Please design the rear closure of a sealed camera ball that hangs under a drone in drizzle and dust. It comes off only for service.

From the ball's centre, y to the rear, mm: the ball is 112 across and is parted at y 30. Toward the yoke it has a flat at x 36, which runs 0.6 from its neighbour, so the closure must keep to the same flat. The front part offers a milled bore, 73 across and 4.5 deep, its first 0.9 flared at 30° a side to lead the ring in, centred at x −5, for an O-ring 70 x 1.5. It also has two M2.5 threads at x 0, 42 above and below centre; they lie outside the bore. Leads inside loop back to y 41. The only loads are handling and the seal itself. Build rate: 100 a year.

Two screws cannot hold a nylon rim flat against a face seal, so I seal round the bore. A spigot 4.2 mm long enters it with 0.1 mm of play a side, and the O-ring sits in a groove of 70.7 mm floor diameter. That leaves 1.15 mm for the 1.5 mm cord, a squeeze of 23%, and no load on the screws.

The rest continues the ball: a sphere with a 2.2 mm wall and the same flat at x 36. It is hollow behind the spigot, so the leads have room. Solid columns round the screws leave 2.5 mm under their sunk heads.

Sintered nylon suits a hollow, curved piece at this number, but its surface is too rough for a seal. Spigot and groove are therefore milled to size, and masked when the cap is painted. The greased ring grips, so a notch 10 mm wide at the edge takes a blade for prying the cap off.

CAD program (CadQuery, mm):

```python
"""Ball cap."""

import math
import cadquery as cq

CLEAR = {2: 2.4, 2.5: 2.9, 3: 3.4, 4: 4.5, 6: 6.6}  # clearance holes
BOSS_D = 8
BALL_D = 112
BALL_WALL = 2.2
BALL_FLAT = 36
BALL_SIDE_T = 3.5
BALL_SPLIT, BULKHEAD_T, HATCH_X, HATCH_D, HATCH_SCREW_Z = 30, 4.5, -5, 73, 42
HATCH_GROOVE_D = 70.7
HATCH_GROOVE_W = 2
HATCH_GROOVE_AT = 2.3
HATCH_PLAY = 0.1
HATCH_WALL = 2.5
PRY_NOTCH = (2.5, 1.5, 10)

BALL_R = BALL_D / 2
HATCH_POINTS = [(0, -HATCH_SCREW_Z), (0, HATCH_SCREW_Z)]
HATCH_SEAT = BALL_SPLIT + 2.5


def ball_body(wall, base):
    """The sphere with its flat toward the yoke, from y = base up; with wall, the room inside."""
    flat = BALL_FLAT - BALL_SIDE_T * bool(wall)
    keep = (
        cq.Workplane("XY")
        .box(BALL_D, BALL_D, 2 * BALL_D, centered=(False, False, True))
        .translate((flat - BALL_D, base, 0))
    )
    return cq.Workplane("XY").sphere(BALL_R - wall).intersect(keep)


def rearward(x, y):
    """A workplane facing -y; negative extrusions run along +y."""
    return cq.Workplane("XZ", origin=(x, y, 0))


lip, foot = HATCH_D / 2 - HATCH_PLAY, 0.3 - BULKHEAD_T
bosses = rearward(0, BALL_SPLIT).pushPoints(HATCH_POINTS).circle(BOSS_D / 2 + 0.5).extrude(-BALL_R)
room = ball_body(BALL_WALL, HATCH_SEAT + 0.5).cut(bosses)

spigot = (
    cq.Workplane("XY", origin=(HATCH_X, BALL_SPLIT, 0))
    .polyline([(0, 0), (lip, 0), (lip, foot + 0.3), (lip - 0.3, foot), (0, foot)])
    .close()
    .revolve(360, (0, 0, 0), (0, 1, 0))
)
opening = rearward(HATCH_X, BALL_SPLIT).circle(lip - HATCH_WALL).extrude(BULKHEAD_T, both=True)
groove = (
    rearward(HATCH_X, BALL_SPLIT - HATCH_GROOVE_AT)
    .circle(HATCH_D / 2)
    .circle(HATCH_GROOVE_D / 2)
    .extrude(HATCH_GROOVE_W / 2, both=True)
)
notch = (
    cq.Workplane("XY")
    .box(*PRY_NOTCH, centered=(False, False, True))
    .translate((-math.sqrt(BALL_R**2 - BALL_SPLIT**2), BALL_SPLIT, 0))
)
screws = rearward(0, HATCH_SEAT).pushPoints(HATCH_POINTS).circle(CLEAR[2.5] / 2).extrude(4, both=True)
heads = rearward(0, HATCH_SEAT).pushPoints(HATCH_POINTS).circle(5.4 / 2).extrude(-12)

cap = (
    ball_body(0, BALL_SPLIT)
    .cut(room)
    .union(spigot)
    .cut(opening)
    .cut(groove)
    .cut(notch)
    .cut(screws)
    .cut(heads)
)

result = cap
```
